The guard closes a floor robot's brush roller from below and comes off by hand for cleaning. Datum: middle of the roller's axis; x left, y rear, z up; mm. The floor is at z −20.
- Roller: radius 20, 162 long.
- Hood above: rim at z 0, ends at x −94 and 86. Four slots, 8.8 wide, |y| 24 to 26.6, through 2 mm, at x ±52.
- Fixed bearing boss Ø16.6 at the left end. At the right, a cap Ø12 with a Ø20 flange, x −82.5 to −85.
- Rubber strip, 7 x 158, glued underneath behind the roller.
- Belly opening: 29.4 ahead, 26 behind; 38 behind where |x| is 28 to 61, for fingers.
- A sill may push the front with 34 N; whatever passes under the belly at z −9 must not catch.
- 30,000 a year.

The guard is a shallow tray with a slot for the roller, moulded in PC-ABS, which is tough and springy enough for latches. Its sole is 2 mm thick with its underside at z −16, so the roller reaches 4 mm past it.

Ahead, a ramp of 32 degrees rises to z −8.8, to lead a sill's edge under the sole. The push goes into half-round saddles at both ends. They fit the bearing boss and cap with 0.2 mm or less of play all round, so the latches take hardly any of the push.

Under each front barb the ramp has a notch 9 mm wide, through which the mould forms the barb's back. A plain notch would end the ramp at z −10.2. That is 1.2 mm too low: a narrow thing that passes under the belly at z −9 could catch on the edge behind the notch. So both edges are bevelled at 45 degrees, up to z −8.8.

The ramp runs on to both ends of the guard, x −94 and 86. If it stopped 3 mm short, where the front wall's corners are rounded, each corner would reach down to z −11.9 or lower, 2.9 mm or more too low, and could catch in the same way.

Four square-backed barbs hook 0.7 mm over the hood's slots and cannot slip out under load. The front two are fixed. The rear two stand on leaves 1.4 mm thick, which a finger presses toward the wall. Over 19 mm of free length, 0.7 mm strains a leaf by 0.4%, so it survives daily use.

An inner rib beside the cap's flange keeps the cap from sliding outward. Behind the slot, a flat 7.5 mm wide takes the rubber strip.

CAD program (build123d, mm):

```python
"""Roller guard."""

import math
from functools import cache
from build123d import *

DRAFT = 1
FINE = 0.75
STALK = 3
WALL = 2
CORNER = WALL / 2
SIDES = (1, -1)  # left, right
PLAY = 0.2
CORE_HALF = 79
HOOD_R = 21.5
HOOD_ENDS = (-92, 84)
LATCH_X, LATCH_Y, LATCH_LEAF, GUARD_Z, MOUTH = 52, 25, 22, -16, 16
GUARD_LIP, GUARD_RAMP = 28.5, 32  # how far the guard's ramp reaches ahead, and its slope


def outline(*corners, grow=0):
    """The outline that runs anticlockwise round circles (x, y, r); a negative radius is a hollow corner."""
    rings = [(Vector(x, y), r + grow) for x, y, r in corners]
    pairs = list(zip(rings, rings[1:] + rings[:1]))
    normals = [math.atan2((b - a).Y, (b - a).X) - math.acos((ra - rb) / (b - a).length) for (a, ra), (b, rb) in pairs]
    edges = []
    for k, ((a, ra), (b, rb)) in enumerate(pairs):
        start, end = normals[k - 1], normals[k]
        turn = (end - start) % math.tau if ra > 0 else -((start - end) % math.tau)
        ways = [Vector(math.cos(t), math.sin(t)) for t in (start, start + turn / 2, end)]
        edges += [Edge.make_three_point_arc(*[a + way * ra for way in ways]), Edge.make_line(a + ways[2] * ra, b + ways[2] * rb)]
    return Face(Wire(edges))


def rect(x0, y0, x1, y1, r=0):
    x0, x1, y0, y1 = *sorted((x0, x1)), *sorted((y0, y1))
    if r:
        return outline((x0 + r, y0 + r, r), (x1 - r, y0 + r, r), (x1 - r, y1 - r, r), (x0 + r, y1 - r, r))
    return polygon((x0, y0), (x1, y0), (x1, y1), (x0, y1))


def polygon(*points):
    return Face(Wire.make_polygon(points))


def prism(face, z0, z1, draft=DRAFT, r=0):
    """The face at z0, drawn to z1 and narrowing on the way; r rounds the edges there."""
    solid = Solid.extrude_taper(face, (0, 0, abs(z1 - z0)), draft) if draft else Solid.extrude(face, (0, 0, abs(z1 - z0)))
    solid = solid.fillet(r, edges_at(solid, abs(z1 - z0))) if r else solid
    return Pos(Z=z0) * (solid if z1 > z0 else solid.mirror(Plane.XY))


def edges_at(shape, z):
    """The edges that lie level at that height."""
    return [edge for edge in shape.edges() if all(abs(edge.position_at(t).Z - z) < 0.001 for t in (0, 0.5, 1))]


def cone(d, at, z0, z1, draft=0):
    """Diameter d at z0, narrowing toward z1."""
    base, h = Plane((*at, z0), (1, 0, 0), (0, 0, z1 - z0)), abs(z1 - z0)
    return Solid.make_cone(d / 2, d / 2 - lean(h, draft), h, base) if draft else Solid.make_cylinder(d / 2, h, base)


def lean(height, draft=DRAFT):
    return abs(height) * math.tan(math.radians(draft))


def pad(faces, z0, z1, draft=DRAFT, on=Plane.XY, mode=Mode.ADD, r=0):
    add([on.location * prism(f, z0, z1, draft, r) for f in (faces if isinstance(faces, list) else [faces])], mode=mode)


def pocket(faces, z0, z1, draft=DRAFT, on=Plane.XY, r=0):
    pad(faces, z0, z1, draft, on, Mode.SUBTRACT, r)


def holes(spots, d, z0, z1, draft=0, on=Plane.XY):
    add([on.location * cone(d, at, z0, z1, draft) for at in spots], mode=Mode.SUBTRACT)


LATCHES, BARB_CATCH = [(x, s) for x in (LATCH_X, -LATCH_X) for s in SIDES], WALL + 0.15
CAP_D, CAP_FLANGE_X, CASE_BOSS = 12, -85, 16.6


def guard_ramp():
    """The wedge under the guard's front, which slopes to ride over a sill."""
    far = GUARD_LIP + 3
    side = polygon((-far, GUARD_Z), (-MOUTH - 1, GUARD_Z), (-far, GUARD_Z + lean(far - MOUTH - 1, GUARD_RAMP)))
    return Plane.YZ.location * prism(side, HOOD_ENDS[0] - 9, HOOD_ENDS[1] + 9, 0)


def stalk(x):
    """The width of one of the guard's barbs, from the sole up."""
    return prism(rect(x - 4.8, -40, x + 4.8, 40), GUARD_Z + WALL, 10, STALK)


@cache
def make_roller_guard():
    (x0, x1), out, sole = HOOD_ENDS, HOOD_R + WALL, GUARD_Z + WALL
    inner, outer, catch = LATCH_Y - 0.1, LATCH_Y + 1.3, BARB_CATCH
    barb = [(outer + 0.2, catch), (LATCH_Y + 2.3, catch), (LATCH_Y + 2.3, catch + 0.8), (LATCH_Y + 1, catch + 3.2), (inner + 0.3, catch + 3.2)]  # its back is square

    def ramp(y, above=0):
        return -y, GUARD_Z + lean(y - MOUTH - 1, GUARD_RAMP) + above

    with BuildPart() as guard:
        pad(rect(x0 - WALL, -out, x1 + WALL, out, 3), GUARD_Z, sole, 0)
        pad(rect(x0 - WALL, -out, x1 + WALL, out, 3), sole, 0, FINE)
        pocket([rect(CAP_FLANGE_X - 0.2, -HOOD_R, x1, HOOD_R, 1.5), rect(x0 - 0.3, -HOOD_R, CAP_FLANGE_X - 2.2, HOOD_R, 1.5)], 0, sole, FINE, r=CORNER)
        with BuildSketch() as lip:  # the ramp runs into the wall with a radius on each side
            wall = [(-out, sole), (lean(sole, FINE) - out, 0), (-HOOD_R, 0), (lean(sole, FINE) - HOOD_R, sole)]
            add([polygon(ramp(MOUTH + 1), (-MOUTH, sole), ramp(GUARD_LIP, 2.4), ramp(GUARD_LIP)), polygon(*wall[::-1])])
            fillet([v for v in lip.vertices() if ramp(MOUTH + 4, 2)[1] < v.Y < -1 and -out - 0.1 < v.X], CORNER)
        pad(lip.sketch.face(), x0 + 1, x1 - 1, 0, Plane.YZ)
        pad(polygon(ramp(MOUTH + 1), ramp(MOUTH + 1, 1.8), ramp(GUARD_LIP, 1.8), ramp(GUARD_LIP)), x0 - WALL, x1 + WALL, 0, Plane.YZ)  # the ramp runs on to both ends, under the wall's rounded corners
        add(guard_ramp(), mode=Mode.SUBTRACT)
        pocket(rect(-CORE_HALF - 3.2, -MOUTH, CORE_HALF + 3.2, MOUTH, 2), sole, GUARD_Z, 0)
        holes([(0, 0)], CASE_BOSS + 0.4, x1 - 1, x1 + 3, on=Plane.YZ)
        holes([(0, 0)], CAP_D + PLAY, CAP_FLANGE_X + 1, x0 - 3, on=Plane.YZ)
        tip = ramp(GUARD_LIP)[1]
        notch = polygon((-GUARD_LIP - 1, GUARD_Z), (tip - GUARD_Z - outer, GUARD_Z), (-outer, tip), (-outer, 0), (-GUARD_LIP - 1, 0))  # bevelled behind, up to the height of the ramp's tip, so that nothing catches there
        add([stalk(x) & Plane.YZ.location * prism(notch, x - 6, x + 6, 0) for x in (LATCH_X, -LATCH_X)], mode=Mode.SUBTRACT)  # under the front barbs
        for s in SIDES:  # the rear barbs stand on leaves, which a finger presses toward the wall to free them
            root = s * (LATCH_X - LATCH_LEAF)
            for top, draft in ((GUARD_Z, 0), (-6, FINE)):
                pad([rect(root, inner, s * (LATCH_X + 4.8), outer), rect(root, out - 1, root + s * 3, outer)], sole, top, draft)
        for x, s in LATCHES:
            root = sole if s > 0 else tip
            with BuildPart():
                pad(polygon(*[(s * y, z) for y, z in [(inner, root), (outer, root), *barb]][::s]), x - 5, x + 5, 0, Plane.YZ)
                add(stalk(x), mode=Mode.INTERSECT)
    return guard.part


result = make_roller_guard()
```
